On the end of a climbing hook, one soft piece touches the rock and carries a climber's full 1 kN, wet or chalky, without skating or coming off. It belongs to an aluminium carrier with a flat shoulder of 11.7 by 14.6 mm, taken as z = 0; from its middle a post of 5.6 by 8.5 mm goes 11 mm down, with a 3 mm cross hole 6.5 mm below the shoulder. The end has to fit a round pocket of 20 mm, and we need 150 a year, each supplied together with its carrier.

Glue alone would have to hold a soft block against every sideways pull, so I mould TPU directly round the post. It fills the cross hole and can't slide off even if the bond lets go. The part is small, so its mould stays small too, which makes a tool bearable at this volume.

At the shoulder the pad measures 11.1 by 14 mm. That is 0.3 mm inside the metal all round, and on this land the mould shuts. Over its rounded corners the diagonal is 17 mm, which goes into the pocket. With a length of 14.2 mm, about 3 mm of rubber lie under the post's end and 2.7 mm round its sides, so a hold under the pad doesn't meet metal until the rubber is well worn.

Half a degree of draft lets it leave the mould. The end is then about 10.9 by 13.8 mm, and 1 kN presses on it with 6.7 MPa. It has a shallow sunk panel with a dimple.

The part in CadQuery (millimetres):

```python
"""Pad, moulded round its carrier, here the tip core. The core's slot and grooves take the nose and tenons of the hook's frame."""

import cadquery as cq

TIP_W = 14.6
TIP_STEP, TIP_FRONT = 74.3, 86
POST_L, POST_W, POST_T, POST_R, POST_HOLE_D, POST_HOLE_DROP = 11, 5.6, 8.5, 1.6, 3, 6.5  # keyed post inside the pad
PAD_L, PAD_INSET, PAD_R, PAD_DRAFT = 14.2, 0.3, 1, 0.5  # the inset is the land on which the mould shuts against the core
PAD_DIMPLE_D, PAD_DIMPLE_DEPTH, PAD_PANEL, PAD_PANEL_DEPTH = 3.5, 0.3, (7, 9.5), 0.1


def rounded_rect(length, width, radius):
    return cq.Sketch().rect(length, width).vertices().fillet(radius)


def core_post():
    """The core's post below z = 0, the shoulder that the pad is moulded against."""
    post = (
        cq.Workplane("XZ")
        .moveTo(0, -POST_L)
        .lineTo(POST_W / 2, -POST_L)
        .lineTo(POST_W / 2, -POST_R)
        .tangentArcPoint((POST_W / 2 + POST_R, 0), relative=False)
        .lineTo(0, 0)
        .mirrorY()
        .extrude(POST_T / 2, both=True)
    )
    hole = cq.Workplane("XZ").moveTo(0, -POST_HOLE_DROP).circle(POST_HOLE_D / 2).extrude(POST_T, both=True)
    return post.cut(hole)


def pad_block():
    block = (
        cq.Workplane("XY")
        .placeSketch(rounded_rect(TIP_FRONT - TIP_STEP - 2 * PAD_INSET, TIP_W - 2 * PAD_INSET, PAD_R))
        .extrude(-PAD_L, taper=PAD_DRAFT)
    )
    panel = (
        cq.Workplane("XY", origin=(0, 0, -PAD_L))
        .placeSketch(rounded_rect(*PAD_PANEL, PAD_R))
        .extrude(PAD_PANEL_DEPTH)
    )
    dimple = cq.Solid.makeCone(
        PAD_DIMPLE_D / 2, PAD_DIMPLE_D / 4, PAD_DIMPLE_DEPTH, pnt=cq.Vector(0, 0, PAD_PANEL_DEPTH - PAD_L)
    )
    return block.cut(panel).cut(cq.Workplane(obj=dimple))


result = pad_block().cut(core_post())
```
